Body of an underwater grab, dry inside at 350 m (3.5 MPa) and held in a 48 mm seat. Lengths in mm run forward from its rear face.

Rear: a cap pushes in without turning, its spigot 43 across to 8 and 42 to 16, with an O-ring at 13. A 1.5 mm nylon cord at 6, half in each part, is fed in from below and locks it; a 2 mm pin below, at 2.5, clocks it.

Inside: a 36 mm gear motor on a 40.6 mm flange, whose face at 190 has four M3 threads on a 32 mm circle. Ahead, two 24 mm bearings end at 209, plus a 0.2 mm shim, and pass 2.4 kN axially, either way. They carry an M8 lead screw by its 12 mm journals, and it runs on out of the front.

Front: the head slips over from 198, its bore 43, then 42 from 211, with eight M3 screw holes at 203.5. Twelve a year.

A round pressure body with bores at both ends is lathe work. Aluminium 6061-T6, hard anodised, keeps it light and protected. The wall, 3 mm at the rear seal, sees 3.5 x 24 / 3 = 28 MPa.

The front is left solid as a bulkhead 29 mm thick. From behind it is bored to 24 mm for both bearings, up to a shoulder at 209.2 that takes the forward thrust; a 20 mm bore beyond lets the lead screw out. Four through holes let long screws pull the motor's flange against the bulkhead from the front. Flange and screws take the rearward thrust, 2,400 / 4 = 600 N a screw. Outside, the bulkhead steps down to 43 and 42 mm for the head, with an O-ring groove at 215.

The eight M3 threads for the head are blind and lie on the wet side of that O-ring.

At the rear, the mouth has a lead-in, the outer half of the cord's groove, and a smooth 42 mm seal bore. A slot below admits the cord, and a notch takes the pin.

The part in FreeCAD (millimetres):

```python
"""Arm tube. z points forward along its axis, with the rear face at z = 20; y points up."""

import math
import FreeCAD as App
import Part
from FreeCAD import Vector

CAN_R, CAN_BORE_R, CAP_L = 24, 20.5, 20
SEAL_R = 21.5
SPIGOT_L = 16
GROOVE_W = 2.8
PLAY = 0.025  # taken off the radius of what slides into a bore
CORD_D = 1.5
CORD_Z = 26
KEY_D = 2
CORD_SLOT = 2
CAP_SEAL_R = 21
ARM_TUBE = 218
ARM_BULKHEAD = (210, 239)
ARM_BEARINGS = (210, 223)
SHIM = 0.2
FLANGE_PCD = 32
JOINT_Z = 223.5
JOINT_SCREWS = 8
JOINT_STEP = 229
JOINT_SEAL = 235
PITCH = {2.5: 0.45, 3: 0.5, 4: 0.7, 5: 0.8, 6: 1, 8: 1.25, 10: 1}
DOWN = Vector(0, 0, -1)


def polar(r, degrees):
    return r * math.cos(math.radians(degrees)), r * math.sin(math.radians(degrees))


def revolved(corners):
    """A round piece about z, from its half section (radius, z)."""
    points = [Vector(r, 0, z) for r, z in corners]
    face = Part.Face(Part.makePolygon(points + points[:1]))
    return face.revolve(Vector(0, 0, 0), Vector(0, 0, 1), 360)


def aim(at, along):
    """The place of a screw at `at` whose shank points along."""
    return App.Placement(at, App.Rotation(DOWN, along))


def drilled(at, along, d, depth, thread=0):
    """A drilled or tapped hole, ending in the drill's point; thread: its length."""
    r = d / 2
    core = r - PITCH[d] / 2 if thread else r
    step = [(r, -thread), (core, -thread)] if thread else []
    hole = revolved([(0, 0), (r, 0), *step, (core, -depth), (0, -depth - 0.6 * core)])
    hole.Placement = aim(at, along)
    return hole


def block(x, y, z):
    return Part.makeBox(x[1] - x[0], y[1] - y[0], z[1] - z[0], Vector(x[0], y[0], z[0]))


def groove(r, root, z, width):
    return [(r, z - width / 2), (root, z - width / 2), (root, z + width / 2), (r, z + width / 2)]


CORD_GROOVE, CORD_FLOOR, CAP_END = CORD_D + 0.1, SEAL_R - 0.8, CAP_L + SPIGOT_L
CAP_MOUTH = [(SEAL_R + 0.5, CAP_L), (SEAL_R, CAP_L + 1), *groove(SEAL_R, SEAL_R + 0.8, CORD_Z, CORD_GROOVE), (SEAL_R, CORD_Z + 2.5),
             (CAP_SEAL_R, CORD_Z + 4.3), (CAP_SEAL_R, CAP_END + 1), (CAN_BORE_R, CAP_END + 2)]  # a can's back: lead-in, the cord's groove, lead-in and seal bore


def cord_window():
    """In the underside of a can: the slot where the cord goes in, and the notch for the cap's pin."""
    return [block((-CAN_R, CAN_R), (-CAN_R - 1, -CORD_FLOOR), (CORD_Z - CORD_SLOT / 2, CORD_Z + CORD_SLOT / 2)),
            block((-KEY_D / 2 - 0.1, KEY_D / 2 + 0.1), (-CAN_R - 1, -CORD_FLOOR), (CAP_L, CORD_Z))]


ARM_SHOULDER, FLANGE_SPOTS = ARM_BEARINGS[1] + 6 + SHIM, [polar(FLANGE_PCD / 2, 90 * k) for k in range(4)]
ARM_SECTION = [(CAN_R - 0.4, CAP_L), (CAN_R, CAP_L + 0.4), (CAN_R, ARM_TUBE - 0.4), (CAN_R - 0.4, ARM_TUBE), (SEAL_R - PLAY, ARM_TUBE),
               (SEAL_R - PLAY, JOINT_STEP - 0.5), (CAP_SEAL_R - PLAY, JOINT_STEP), *groove(CAP_SEAL_R - PLAY, CAP_SEAL_R - 1.6, JOINT_SEAL, GROOVE_W),
               (CAP_SEAL_R - PLAY, ARM_BULKHEAD[1] - 0.5), (CAP_SEAL_R - 0.5, ARM_BULKHEAD[1]), (10, ARM_BULKHEAD[1]), (10, ARM_SHOULDER),
               (12, ARM_SHOULDER), (12, ARM_BULKHEAD[0] + 0.3), (12.5, ARM_BULKHEAD[0]), (CAN_BORE_R, ARM_BULKHEAD[0]), *reversed(CAP_MOUTH)]
JOINT_ANGLES = [360 / JOINT_SCREWS * (k + 0.5) for k in range(JOINT_SCREWS)]
ARM_HOLES = [*[drilled(Vector(*spot, ARM_BULKHEAD[1]), DOWN, 3.4, ARM_BULKHEAD[1] - ARM_BULKHEAD[0] + 0.5) for spot in FLANGE_SPOTS],
             *[drilled(Vector(*polar(SEAL_R, angle), JOINT_Z), Vector(*polar(-1, angle), 0), 3, 7.5, 6.7) for angle in JOINT_ANGLES]]  # blind, with a bottoming tap

tube = revolved(ARM_SECTION)
for tool in cord_window() + ARM_HOLES:
    tube = tube.cut(tool)

result = tube.removeSplitter()
Part.show(result)
```
